A grate across a concrete hopper's mouth keeps lumps and people out. It is made of upright flat bars with rods through them, and this is the rod.

- Seven bars, 10 mm thick, stand at 295 mm pitch. The outer faces of the end bars are 1,780 mm apart.
- Each bar's holes are cut 0.4 mm wider than the rods.
- The end bars face the hopper's walls with only 10 mm to spare, so nothing may stick out past them.
- A man of 100 kg may stand on one rod, midway between two bars.
- Wet concrete falls on it all day.
- Each grate takes nine, so 108 a year.

Bright 16 mm round bar in S235, drawn to h11 and sawn to length, does the job and slides through the 16.4 mm holes without any machining. Black bar won't do: as rolled it may be 0.5 mm over size, and would stick in the holes.

The clear span between bars is 285 mm. A man's 1 kN in the middle, with no help from the neighbouring spans, gives 71 N m. On a 16 mm bar that is about 177 MPa, below the steel's 235 MPa. A 14 mm bar would reach 264 MPa and bend.

The length is 1,774 mm, so each end stops 3 mm inside the end bar's outer face. The weld fills that recess and nothing stands out towards the hopper's wall. A round section also sheds concrete better than a flat top would.

The model, in build123d:

```python
"""Grate rod."""

from build123d import *

PITCH = {4: 0.7, 5: 0.8, 6: 1, 8: 1.25, 10: 1.5, 12: 1.75, 14: 2, 16: 2, 20: 2.5}
HOPPER_W = 1800
GRATE_ROD_D = 16
GRATE_W = HOPPER_W - 20
X = Vector(1, 0, 0)
Z = Vector(0, 0, 1)
ON_BASE = (Align.CENTER, Align.CENTER, Align.MIN)


def at(x=0, y=0, z=0, up=Z, right=None):
    """A frame with its z axis along up; where that is level, its y axis points to the roof."""
    if right is None:
        right = X if abs(up.normalized().Z) > 0.999 else Z.cross(up)
    return Plane((x, y, z), x_dir=right, z_dir=up).location


def bosses(frames, d, height, mode=Mode.ADD):
    with Locations(*frames):
        Cylinder(d / 2, height, align=ON_BASE, mode=mode)


def holes(frames, d, depth):
    """Holes along the z axis of each frame."""
    bosses(frames, d, depth, Mode.SUBTRACT)


def blind_threads(frames, d, depth):
    holes(frames, d, depth)
    holes(frames, round(d - PITCH[d], 1), depth + 3 * PITCH[d])


d = GRATE_ROD_D
length = GRATE_W - 6
thread = 0
depth = 0

with BuildPart() as part:
    Cylinder(d / 2, length, align=ON_BASE)
    if thread:
        blind_threads([at(z=length, up=-Z)], thread, depth)

result = part.part
```
